The cab of a small robot car needs a front wall that also holds up its bonnet. Sizes are from the deck's upper face, on the centreline at the front axle. The deck has M2.5 threads 31 mm to each side and 28.8 mm ahead. The bonnet's underside is 24.5 mm up, and its M2.5 screws come down from above at 31 mm to each side, 12.6 mm ahead, reaching 4.5 mm below it. Both deck and bonnet screws must be reached from above with the cab closed.

The cab is 68 mm wide. When somebody leans on the roof, about 23 N comes down through the two bonnet screws. The car stays indoors, and 3,000 covers are needed a year.

Feet pointing forward and a top flange pointing back leave both pairs of screws open to a driver from above. That makes a Z-shaped fold, laser cut and bent from 1.5 mm 5052-H32, 68 mm wide. The wall stands about 22 mm ahead of the axle and leans back at the top before it meets the flange.

The bonnet screws sit 3 mm from the cover's side edges. A clinch nut wants 4.8 mm, so I tap the flange itself. M2.5 gets 3.3 threads in 1.5 mm, enough for 0.25 N m of tightening. Those threads are masked for anodising.

Below, the wall is cut away in the middle and leaves two feet 6.5 mm wide. Each leg takes 11.5 N at 9.65 mm from the wall: 111 N mm on a section of 2.44 mm³, or 45 MPa, a quarter of yield. A small arrow is cut through the wall.

The model, in FreeCAD:

```python
"""Front cover.

The origin is on the floor under the middle of the front axle, 61.5 mm below the deck's upper face; -y is ahead and +z up.
"""

import math

import FreeCAD as App
import Part
from FreeCAD import Vector

T = 1.5
BEND_R = 1.5
CLEAR = {1.6: 1.8, 2: 2.4, 2.5: 2.9, 3: 3.4, 4: 4.5}  # clearance holes; a tapped hole is drawn at its thread's size
PAN_Z = 20
PILLAR_L = 40
DECK_UNDER = PAN_Z + PILLAR_L
DECK_Z = DECK_UNDER + T
BONNET_Z = 87.5
COVER_HALF, COVER_SCREW_X, FOOT_W = 34, 31, 6.5
FRONT_WALL_Y = -21.5
FEET = [(s * COVER_SCREW_X, y) for y in (-28.8, 158) for s in (1, -1)]
BONNET_SCREWS = [(s * COVER_SCREW_X, -12.6) for s in (1, -1)]
FRONT_VIEW = App.Rotation(Vector(1, 0, 0), 90)  # u along x, v along z
SIDE_VIEW = App.Rotation(Vector(1, 1, 1), 120)  # u along y, v along z


def outline(corners, plane=App.Placement()):
    """A face through corners (u, v), or (u, v, radius) where it is rounded."""
    points = [Vector(c[0], c[1], 0) for c in corners]
    bends = []
    for i, (point, corner) in enumerate(zip(points, corners)):
        if len(corner) == 2:
            bends.append((point, None, point))
            continue
        radius = corner[2]
        a = (points[i - 1] - point).normalize()
        b = (points[(i + 1) % len(points)] - point).normalize()
        half = a.getAngle(b) / 2
        setback = radius / math.tan(half)
        middle = point + (a + b).normalize() * (radius / math.sin(half) - radius)
        bends.append((point + a * setback, middle, point + b * setback))
    edges = []
    for i, (start, middle, end) in enumerate(bends):
        edges.append(Part.LineSegment(bends[i - 1][2], start).toShape())
        if middle is not None:
            edges.append(Part.Arc(start, middle, end).toShape())
    face = Part.Face(Part.Wire(edges))
    face.Placement = plane
    return face


def both_sides(corners):
    """The corners of a symmetric outline, from those of one half."""
    return corners + [(-u, *rest) for u, *rest in reversed(corners)]


def folded(line, plane):
    """The section of a bent sheet. line is one of its faces; the metal lies to its left."""
    points = [Vector(u, v, 0) for u, v in line]
    lefts = [Vector(0, 0, 1).cross(b - a).normalize() for a, b in zip(points, points[1:])]
    start, end = points[0] + lefts[0] * T, points[-1] + lefts[-1] * T
    near, far = [line[0]], [(start.x, start.y)]
    for point, a, b in zip(points[1:], lefts, lefts[1:]):
        radii = (BEND_R + T, BEND_R) if a.cross(b).z > 0 else (BEND_R, BEND_R + T)
        mitre = point + (a + b) * (T / (1 + a.dot(b)))
        near.append((point.x, point.y, radii[0]))
        far.append((mitre.x, mitre.y, radii[1]))
    return outline(near + [line[-1], (end.x, end.y)] + far[::-1], plane)


def across(y):
    """The plane at y, with u along x and v along z."""
    return App.Placement(Vector(0, y, 0), FRONT_VIEW)


def thicken(face, reach=2 * T):
    """Extrudes a face by reach to each side."""
    normal = face.normalAt(0, 0)
    return face.translated(normal * -reach).extrude(normal * (2 * reach))


def arrow(y, z):
    return outline([(-2.6, z + 1.8, 0.6), (0, z - 2.6, 0.6), (2.6, z + 1.8, 0.6)], across(y))


def between_feet(y):
    """What is cut away under a cover's wall, to leave its two feet."""
    return outline(both_sides([(COVER_HALF - FOOT_W, DECK_Z - 1), (COVER_HALF - FOOT_W, DECK_Z + T + BEND_R + 0.8, 0.75)]), across(y))


toe, flange, tail = -32.5, BONNET_Z - 2 * T, -8.5
line = [(toe, DECK_Z), (FRONT_WALL_Y, DECK_Z), (FRONT_WALL_Y, 79.1), (-16.7, flange), (tail, flange)]
cover = thicken(folded(line, App.Placement(Vector(0, 0, 0), SIDE_VIEW)), COVER_HALF)
cover = cover.common(thicken(outline(both_sides([(COVER_HALF, toe, 2), (COVER_HALF, tail, 2)])), 200))
cover = cover.cut(thicken(between_feet(FRONT_WALL_Y), 12))
cover = cover.cut(thicken(arrow(FRONT_WALL_Y, 74.5)))
for x, y in FEET[:2]:
    cover = cover.cut(Part.makeCylinder(CLEAR[2.5] / 2, 4 * T, Vector(x, y, DECK_Z - 2 * T)))
for x, y in BONNET_SCREWS:
    cover = cover.cut(Part.makeCylinder(2.5 / 2, 3 * T, Vector(x, y, flange - T)))  # tapped through the sheet, 3.3 pitches

result = cover.removeSplitter()
Part.show(result)
```
